Above each door of a sound-lined cabinet something must give the door's sponge seal a face to shut against. The roof ends there in a level lip of 1.5 mm steel, which reaches 26 mm in from the cabinet's outer face. The posts either side stand 550 mm apart, and their own sealing lips, 28 mm behind the outer face, reach 26 mm into the opening from each side; the new face must lie in line with them. The seal's band runs from 7 to 28 mm below the roof lip's underside, and the shut door squeezes it by 1.5 mm. Loads are a hand's push and an occasional slam. Yearly need: 1,200.

An angle does this with one bend. I cut it from 1.5 mm DC01, like the roof it is welded to, and fold it on the brake. Its level leg lies on top of the roof's lip and overlaps it by 14 mm, enough for spot welds. The bend starts just beyond the lip's edge, so the leg lies flat. The other leg drops behind the lip with its front at 28 mm, in line with the posts, and ends 22 mm below the roof. It therefore covers 15 mm of the seal's band. The length is 496 mm: the 498 mm between the posts' lips, less 1 mm at each end, so the roof can be lowered with the stops already on it.

CAD program (build123d, mm):

```python
"""Door stop."""

from functools import cache
from build123d import *

LENGTH = 1400
FRAME_T, POST, REBATE, POST_LIP, STOP_DROP = 1.5, 100, 28, 26, 22
OPENING = (LENGTH - 3 * POST) / 2


def prism(sketch, z0, z1, plane=Plane.XY, mode=Mode.ADD):
    extrude(plane.offset(z0) * sketch, z1 - z0, dir=plane.z_dir, mode=mode)


def folded(t, *corners, radius=None):
    """The section of a sheet whose middle runs through the corners; the inside radius is one thickness, if none is given."""
    with BuildSketch() as section:
        with BuildLine():
            FilletPolyline(*corners, radius=(radius or t) + t / 2)
        trace(line_width=t)
    return section.sketch


@cache
def make_stop(opening):
    """An angle on the roof's lip, for a door or panel to shut against."""
    half = opening / 2 - POST_LIP - 1
    with BuildPart() as stop:
        prism(folded(FRAME_T, (12, 1.5 * FRAME_T), (REBATE + FRAME_T / 2, 1.5 * FRAME_T), (REBATE + FRAME_T / 2, -STOP_DROP)), -half, half, Plane.YZ)
    return stop.part


result = make_stop(OPENING)
```
